- Frames the display and keys of a bench-top chiller and supports their board. Users stand and look down at it.
- Datum: centre of the circuit board's front face; x right, y up the board, z outward, in mm. The board is 130 × 76 and leans back 7° from the upright front panel.
- Panel: 1 mm steel with a 141 × 91 window, whose centre on the outer face is at (0, 1.6, 14.7). Its cut edge should be hidden.
- Display glass: 72 × 45, centred at (-11, 12), up to z = 10.8.
- Six round keys, 11 across, tops at z = 11, travel 0.25: at x = -34, -6, 22 and 50 with y = -26.5, and at (50, -4.5) and (50, 16.5).
- Board holes, 3.2: (±60, ±32) and (8, -32). Steel bridges behind the board at x = ±60 pull board and frame against the panel.
- A clear adhesive foil, 130 × 75, covers keys and glass.
- 2,000 a year.

The face has to follow the leaning board while the rim lies on an upright panel. Sloping walls between the two planes are simple to mould, so this is one ABS part.

The face lies 11 mm in front of the board, level with the key tops, so the foil sticks down flat over everything. It measures 131 × 76 mm, 0.5 mm more than the foil on each side. The walls round it open outward, which also lets the part leave the mould.

The rim is 149 × 99 mm and covers the window's edge by 4 mm all round. It stands 4 mm proud.

The key holes are 12 mm, with 0.5 mm of play all round. The display's opening is 73 × 46 mm.

Five bosses, 9 mm high, set the board's distance and take 2.9 mm tapping screws. Four stand at the corners. The fifth is between the lower keys, where a finger would otherwise bend the board over a 120 mm span. All five lie behind the foil, but it is clear and would show sink marks. The pilot holes therefore run 0.6 mm into the 2 mm face, to thin the plastic there. If the first mouldings still show marks, the foil must be printed opaque over the bosses.

The model, in CadQuery:

```python
"""Bezel. The origin is the middle of the leaning face, 11 mm in front of the brief's datum on the board; the axes point the same way."""

import cadquery as cq

LENGTH = 400
HALF_L = LENGTH / 2
BEZEL_W, BEZEL_H, BEZEL_Z, BEZEL_PROUD, BEZEL_RIM, WINDOW = 149, 99, 430.5, 4, 6, (141, 91)
FACE_W, FACE_H, FACE_X, FACE_Z, FACE_TILT, FACE_WALL = 131, 76, 196.5, 428.5, 7, 2
LCD_AT = (-11, 12)
LCD_W = 73
LCD_H = 46
KEY_D = 11
KEYS = [(-34 + 28 * k, -26.5) for k in range(4)] + [(50, -4.5), (50, 16.5)]
BOSS_X, BOSS_Y, BOSS_H = 60, 32, 9
BOSSES = [(x, y) for x in (-BOSS_X, BOSS_X) for y in (-BOSS_Y, BOSS_Y)] + [(8, -BOSS_Y)]
PANEL = cq.Plane(
    cq.Location((0, 0, 0), (1, 0, 0), FACE_TILT)
    * cq.Location((0, BEZEL_Z - FACE_Z, HALF_L - FACE_X))
)  # the front panel, as seen from that face


def bezel_body():
    plate = (
        cq.Workplane(PANEL)
        .placeSketch(cq.Sketch().rect(BEZEL_W, BEZEL_H).vertices().fillet(6))
        .extrude(BEZEL_PROUD, taper=FACE_TILT + 3)
        .faces(cq.selectors.DirectionMinMaxSelector(PANEL.zDir))
        .edges()
        .fillet(1.5)
    )
    back = (
        cq.Workplane("XY", origin=(0, 0, -FACE_WALL))
        .rect(FACE_W + 2 * FACE_WALL, FACE_H + 2 * FACE_WALL)
        .val()
    )
    front = cq.Workplane(PANEL).workplane(offset=1).rect(WINDOW[0] - 0.4, WINDOW[1] - 0.4).val()
    return plate.union(cq.Workplane(obj=cq.Solid.makeLoft([back, front], True)))


face = cq.Workplane("XY").rect(FACE_W, FACE_H).val()
mouth = (
    cq.Workplane(PANEL)
    .workplane(offset=BEZEL_PROUD)
    .rect(BEZEL_W - 2 * BEZEL_RIM, BEZEL_H - 2 * BEZEL_RIM)
    .val()
)
recess = cq.Workplane(obj=cq.Solid.makeLoft([face, mouth], True))

floor = cq.Workplane("XY", origin=(0, 0, -FACE_WALL))
lcd = floor.center(*LCD_AT).rect(LCD_W, LCD_H).extrude(FACE_WALL)
keys = floor.pushPoints(KEYS).circle(KEY_D / 2 + 0.5).extrude(FACE_WALL)

boss = cq.Solid.makeCone(3, 3.15, BOSS_H)
pilot = cq.Solid.makeCone(1.2, 1.1, BOSS_H + 0.6)
boss_ends = cq.Workplane("XY", origin=(0, 0, -FACE_WALL - BOSS_H)).pushPoints(BOSSES)

result = (
    bezel_body()
    .cut(recess)
    .cut(lcd)
    .cut(keys)
    .union(boss_ends.eachpoint(lambda loc: boss.moved(loc), True))
    .cut(boss_ends.eachpoint(lambda loc: pilot.moved(loc), True))
)
```
